The moving half of a three-phase linear motor needs its iron, which runs at up to 1 m/s, 0.8 mm above a track of magnets 40 mm wide, alternately north and south at 15 pitch. It hangs from a flat plate 32.6 above the magnets by six M4 screws, ±50 along and 0 and ±15 across from its middle, which thread into two bars 8 wide, 4 thick and 40 long; it carries six ready-wound coils 25 apart, each 20.5 high with sides 6.5 thick round an eye of 5.8 by 42, starting 2 above its lower face and lined with 0.25 mm paper. The magnets pull it down with 2,000 N, the thrust peaks at 355 N, its length is limited to 166, and the yearly need is 600.

At 1 m/s over pole pairs of 30 mm the field alternates at 1,000 / 30 = 33 Hz, and solid steel would heat up with eddy currents. So the core is a 40 mm stack of 0.5 mm laminations. That makes 80 × 600 = 48,000 a year, enough for a stamping die, which also interlocks them.

Twelve slots span ten poles, at 150 / 12 = 12.5 pitch, and every second tooth takes a coil. Teeth are 5 wide and slots 7.5, open and straight, so that wound coils slip on. The 23 depth holds 2 + 20.5 + 0.25 = 22.75. End teeth 8 wide, bevelled 4 by 1.5, are there to cancel each other's pull; they bring the length to 161.

Two T-slots, 8.2 by 4.4, take the bars. Each of their four 1 mm lips carries 500 N at 0.98 from its root: 500 × 0.98 / (40 × 1² / 6) = 73 MPa, well within this steel.

CAD program (CadQuery, mm):

```python
"""Core."""

import cadquery as cq


def row(count, pitch):
    return [(i - (count - 1) / 2) * pitch for i in range(count)]


def mirrored(half):
    return half + [(-u, *rest) for u, *rest in reversed(half)]


FLOOR_Z = 10
LEDGE_Z = 24
GUIDE_H = 28
POLE = 15
MAGNET_T = 4
AIR_GAP = 0.8
TRACK_T = 5.4
SLOTS, TOOTH, STACK, SLOT_DEEP = 12, 5, 40, 23
SLOT_PITCH = POLE * 10 / SLOTS
END_TOOTH, END_BEVEL = 8, (4, 1.5)  # the bevelled end teeth cancel each other's pull; the slots leave 5 N of cogging
SLOT_W, CORE_L = SLOT_PITCH - TOOTH, SLOTS * SLOT_PITCH - TOOTH + 2 * END_TOOTH
CORE_Z, PLATE_Z = FLOOR_Z + TRACK_T + MAGNET_T + AIR_GAP, LEDGE_Z + GUIDE_H
CORE_H = PLATE_Z - CORE_Z
BAR_XS = row(2, 100)
BAR_W = 8
BAR_LIP = 1
BAR_SLOT_H = 4.4
PLATE_CORE_HOLE_D = 4.5

core = (
    cq.Workplane("XZ")
    .polyline(mirrored([(CORE_L / 2 - END_BEVEL[0], 0), (CORE_L / 2, END_BEVEL[1]), (CORE_L / 2, CORE_H)]))
    .close()
    .extrude(STACK / 2, both=True)
)

slots = (
    cq.Workplane("XZ")
    .pushPoints([(x, SLOT_DEEP / 2) for x in row(SLOTS, SLOT_PITCH)])
    .rect(SLOT_W, SLOT_DEEP)
    .extrude(STACK / 2, both=True)
)
bar_slots = (
    cq.Workplane("XZ")
    .pushPoints([(x, CORE_H - BAR_LIP - BAR_SLOT_H / 2) for x in BAR_XS])
    .rect(BAR_W + 0.2, BAR_SLOT_H)
    .extrude(STACK / 2, both=True)
)
bar_mouths = (
    cq.Workplane("XZ")
    .pushPoints([(x, CORE_H - BAR_LIP / 2) for x in BAR_XS])
    .rect(PLATE_CORE_HOLE_D, BAR_LIP)
    .extrude(STACK / 2, both=True)
)

result = core.cut(slots).cut(bar_slots).cut(bar_mouths)
```
